- Purpose: hold a caster bridge at a fixed height over the base plate of a 600 N indoor robot. Three posts share a bridge with two swivel casters.
- Datum: the base plate's top. The bridge's underside is 60 mm above it.
- Base plate: 6 mm steel with a 9 mm hole at each post, reached from below.
- Bridge: 10 mm aluminium with a 9 mm hole on the same axis, reached from above.
- The casters push the bridge up, so the posts are pulled. The worst case is the whole weight on one bridge with its casters swung outward: 530 N on one post.
- A door sill adds about 50 N sideways on each post.
- Room: the plate's caster opening comes to 12.6 mm from the nearest post's axis, and the swinging wheel to 15 mm.
- Needed: 1,800 a year.

A pulled post between two plates needs a thread at each end and square faces. I take 16 mm drawn aluminium bar, face it to 60 mm, chamfer the rims by 0.5 mm and tap M8 into both ends.

The threads are 20 mm deep and their drilled holes 25 mm, so 10 mm stays solid in the middle. The weakest section is the ring round a thread, 151 mm². 530 N gives 3.5 MPa there. 50 N sideways at 60 mm bends it with 3,000 N mm on 377 mm³, or 8 MPa. Strength doesn't set the diameter: M8 needs a wall round it, and 16 mm leaves 4 mm.

The 8 mm radius also keeps the foot 4.6 mm clear of the caster's opening, and about 7 mm from the swinging wheel. Both ends are alike, so the post can't be fitted upside down.

The model, in build123d:

```python
"""Caster post."""

from build123d import *

ON_Z = (Align.CENTER, Align.CENTER, Align.MIN)
PLATE_Z = 34
PLATE_T = 6
FLOOR = PLATE_Z + PLATE_T
BLIND_TAP = 17
CASTER_H = 100
POST_D = 16
POST_TAP = 20


def drill(d, places=((0, 0),), on=Plane.XY, depth=None):
    """Holes in the part that is being built: through, or depth to each side of the plane."""
    with Locations(on), Locations(*places):
        Hole(d / 2, depth)


def blind_threads(places, on=Plane.XY, depth=BLIND_TAP):
    """M8, in the part that is being built."""
    drill(8, places, on, depth)
    drill(6.8, places, on, depth + 5)


length = CASTER_H - FLOOR

with BuildPart() as piece:
    Cylinder(POST_D / 2, length, align=ON_Z)
    chamfer(piece.edges().filter_by(GeomType.CIRCLE), 0.5)
    for z in (0, length):
        blind_threads([(0, 0)], Plane.XY.offset(z), POST_TAP)

result = piece.part
```
